This plate carries a camera and a glue valve on a vertical slide: 5 kg in all, centred 67 mm in front of the slide's ears. Take x from the head's middle, z from the head's underside, with the slide at zero; it travels from -65 to +35.

Ears: x ±36.5 to ±53, z 77 to 157, with M4 threads at x ±47, z 82, 116, 151, and 4 mm dowels at x ±47, z 99, standing out 4.5. Camera bracket, up to z 190: M4 at x 1.5, z 62, 82, 102; it slides on two 5 mm dowels at x -14, z 66 and 98. Valve bracket: M4 at x 14, z 40 and 100; 4 mm dowels at x 14, z 20 and 85.

A fixed air valve stands in the way from z 242 up, and right of x 20 its tube hangs down to z 231. 300 a year.

Both brackets need one flat face with accurate dowel holes, so this is an 8 mm plate of 6061-T6, milled in two set-ups and anodised.

It is 108 mm wide to cover both ears and runs from z 11 to 197 on the left, behind the camera. At full lift that edge reaches z 232, 10 mm under the air valve. Right of x -8 the plate stops at z 162, so it stays 34 mm below the tube.

Six cap screws hold it to the ears, with heads sunk 4.1 mm so that the front stays flat. One ear dowel has a reamed hole, the other a slot pointing at it, so small errors in their spacing do not jam. The tools' dowels sit in reamed through holes.

The load brings 49 N x 67 mm = 3.3 N m. Over the plate's full width that is 3,300 / 1,152 = about 3 MPa. Two further M4 threads lie below the camera's three.

CAD program (CadQuery, mm):

```python
"""Tool plate."""

import cadquery as cq

BOTH = (-1, 1)
CLEARANCE = {3: 3.4, 4: 4.5, 5: 5.5, 6: 6.6, 8: 9}
COUNTERBORE = {3: 6, 4: 8, 5: 10, 6: 11}
lead_in = 0.3
slot_play, slot_travel = 0.03, 1  # of two dowels, one locates in a hole and the other in a slot that points at it
ear_y = (-41, -33)
tool_plate_half = 54
tool_plate_z = (11, 197)
tool_plate_thick = 8
tool_plate_step = (-8, 162)  # its right half is lower, so that the air valve's tube passes over it at full lift
tool_face = ear_y[0] - tool_plate_thick
tool_plate_sunk = 4.1
tool_plate_screws = [(s * 47, z) for s in BOTH for z in (82, 116, 151)]
tool_plate_dowels = [(s * 47, 99) for s in BOTH]
camera_bracket_screws = [(1.5, z) for z in (62, 82, 102)]
camera_key, camera_key_pitch = (-14, 82), 32  # two dowels guide the bracket while it is focused
valve_bracket_screws, valve_bracket_dowels = [(14, 40), (14, 100)], [(14, 20), (14, 85)]


def at_y(y, point=(0, 0)):
    """The plane across Y; a sketch on it has x to the right and z up."""
    return cq.Workplane("XZ", origin=(point[0], y, point[1]))


camera_dowels = [(camera_key[0], camera_key[1] + s * camera_key_pitch / 2) for s in BOTH]

half, (low, high), (x, step) = tool_plate_half, tool_plate_z, tool_plate_step
plate = (
    at_y(tool_face)
    .polyline([(-half, low), (half, low), (half, step), (x, step), (x, high), (-half, high)])
    .close()
    .extrude(-tool_plate_thick)
    .edges("|Y and (<X or >X or >Z)")
    .fillet(2)
    .edges("|Y")
    .edges(cq.selectors.NearestToPointSelector((x, tool_face + tool_plate_thick / 2, step)))
    .fillet(7)
)

plate = (
    plate.copyWorkplane(at_y(tool_face))
    .pushPoints(tool_plate_screws)
    .cboreHole(CLEARANCE[4], COUNTERBORE[4], tool_plate_sunk)
    .pushPoints(camera_bracket_screws + valve_bracket_screws + [(1.5, 42), (1.5, 22)])
    .hole(4)
    .pushPoints(valve_bracket_dowels)
    .cskHole(4, 4 + 2 * lead_in, 90)
    .pushPoints(camera_dowels)
    .cskHole(5, 5 + 2 * lead_in, 90)
)

slot_dowel, hole_dowel = tool_plate_dowels
plate = (
    plate.copyWorkplane(cq.Workplane("ZX", origin=(hole_dowel[0], ear_y[0], hole_dowel[1])))
    .pushPoints([(0, 0)])
    .cskHole(4, 4 + 2 * lead_in, 90, depth=5)
    .pushPoints([(0, 0)])
    .hole(4 - 0.2, depth=5 + 0.7)
)

# It is close across, and free toward the other dowel of the pair.
width = 4 + slot_play
mouth = width + 2 * lead_in
slot = at_y(ear_y[0], slot_dowel).slot2D(width + slot_travel, width).extrude(5)
slot_lead_in = at_y(ear_y[0], slot_dowel).slot2D(mouth + slot_travel, mouth).extrude(lead_in, taper=45)
plate = plate.cut(slot).cut(slot_lead_in)

result = plate
```
